Two arms of a door closer meet at an elbow that the fitter joins by hand, without tools. This part is the bearing between them and also the catch.

Heights are from the collar of the steel stud on the lower arm. The stud is Ø7 up to 7.7, tapers to Ø6 at 8.6, has a Ø4.9 neck from 11.65 to 14.55, and ends in a Ø6 knob with a tapered top at 16.55. The upper arm ends in a steel ring, 12 mm inside, 16 mm outside, from 0 to 11 high, which is drawn tight round the bearing. Nothing limits the height above.

The joint turns with every opening, dry, for 200,000 openings between −5 and 55 °C. The side load reaches about 1,100 N when the door is forced shut. In use the upper arm lifts with about 5 N and must not come off, yet it should be possible to prise it apart. 100,000 a year.

It has to slide dry and flex, which suits moulded acetal: one piece is both bearing and snap.

The bore tapers from 7.4 to 7.2 mm. Spread over the 6.7 mm of shank above its lead-in, 1,100 N gives 1,100 / (7 × 6.7) = 23 MPa, well below acetal's yield. The outside tapers slightly, up to Ø12.08, so it enters the ring easily and the ring grips it. A flange, Ø15.5 × 2, rests on top of the ring.

Above the bearing, four fingers rise from 9 to just over 14 mm. They are about 1 mm thick and separated by 1.2 mm slits. Their tips close to 5.1 mm and catch 0.45 mm deep under the knob. The tips are ramped on both sides, so the joint can be pressed on and prised off. I estimate 30 N on and 100 N off, to be tested.

A clear space, Ø10.1, surrounds the fingers. It leaves them about 0.9 mm to spread, twice what the knob needs.

The part in OpenSCAD (millimetres):

```openscad
// Elbow bush. A flanged bearing with a collet in its upper end; the fingers' tips are ramped.

$fn = 96;

EYE_BORE = 12;
EYE_H = 11;
EYE_FLANGE = 15.5;
EYE_FLANGE_H = 2;
EYE_BUSH_BORE = 7.2;
BEARING_H = 8;
FINGER_ROOT = 9;
FINGER_TIP = 14;
FINGERS = 4;
FINGER_T = 1;
FINGER_SLIT = 1.2;
FINGER_ROOM = 10.1;
KNOB = 6;
CATCH = 0.45;

// Half section of a round piece, from [diameter, height] points.
module section(points) {
    polygon([for (p = points) [p[0] / 2, p[1]]]);
}

BUSH_TOP = EYE_H + EYE_FLANGE_H;
BUSH_OUTSIDE = [
    [EYE_BUSH_BORE + 0.22, 1],
    [EYE_BUSH_BORE + 1.2, 0],
    [EYE_BORE - 0.9, 0],
    [EYE_BORE - 0.12, 0.4],
    [EYE_BORE + 0.08, EYE_H],
    [EYE_FLANGE, EYE_H],
    [EYE_FLANGE, BUSH_TOP - 0.8],
    [EYE_FLANGE - 1.6, BUSH_TOP]
];
FINGER_BORE = KNOB - 2 * CATCH;
FINGER_INSIDE = [
    [FINGER_BORE, FINGER_TIP],
    [KNOB + 0.2, FINGER_TIP - 2.2],
    [KNOB + 0.3, FINGER_ROOT - 0.2],
    [EYE_BUSH_BORE, BEARING_H]
];

module slit() {
    length = FINGER_ROOM - 0.6;
    height = FINGER_TIP - FINGER_ROOT + 1;
    flare = 2 * height * tan(1);
    translate([0, 0, FINGER_ROOT])
        linear_extrude(height = height, scale = [1 + flare / length, 1 + flare / FINGER_SLIT])
            square([length, FINGER_SLIT], center = true);
}

module bush() {
    difference() {
        rotate_extrude()
            section(concat(
                BUSH_OUTSIDE,
                [
                    [FINGER_ROOM + 0.2, BUSH_TOP],
                    [FINGER_ROOM, FINGER_ROOT],
                    [KNOB + 0.3 + 2 * FINGER_T, FINGER_ROOT],
                    [KNOB + 1.5, FINGER_TIP + CATCH],
                    [KNOB + 0.1, FINGER_TIP + CATCH]
                ],
                FINGER_INSIDE
            ));
        for (i = [0 : FINGERS / 2 - 1])
            rotate([0, 0, i * 360 / FINGERS])
                slit();
    }
}

bush();
```
